On the 17 mm motor shaft of a small robot joint, a rotor and a ball bearing must stay 4 mm apart, and the piece between them turns with the shaft at up to 3,000 rpm. The rotor's end face is 24 mm across; the bearing is 17 x 23 x 4 mm, its inner ring about 19.4 mm outside, and its outer ring stands still. A fixed steel shield 0.5 mm thick lies against the bearing's side of the gap, with a 24 mm hole. The axial load is a 20 N bearing preload, and sixty are needed a year.

The spacer may touch only the bearing's inner ring, so it has two diameters. The body is 22 mm across, which gives the rotor a broad face and stays 1 mm clear of the shield's hole all round. At the bearing end a nose 0.5 mm long steps down to 19 mm. Without that step the 22 mm face would rub on the standing outer ring.

The bore is 17.04 mm, so it slides on by hand; it transmits no torque and needs no key. A preload of 20 N is nothing for aluminium, and 6061 keeps the rotating mass low. It is turned complete from bar, so both faces can be cut square to the bore, and tumbled to remove burrs.

The model, in CadQuery:

```python
"""Rotor spacer."""

import cadquery as cq

SLIP = 0.04  # off a shaft that is pushed in or bonded

shaft = 17 / 2
length = 4

# From the rotor's end to the nose that stands on the bearing's inner ring at z = 0
hole, r, nose = shaft + SLIP / 2, shaft + 2.5, 0.5
spacer_profile = [
    (hole, length),
    (r - 0.3, length),
    (r, length - 0.3),
    (r, nose),
    (shaft + 1, nose),
    (shaft + 1, 0),
    (hole, 0),
]

spacer = (
    cq.Workplane("XZ")
    .polyline(spacer_profile)
    .close()
    .revolve(360, (0, 0, 0), (0, 1, 0))
)

result = spacer
```
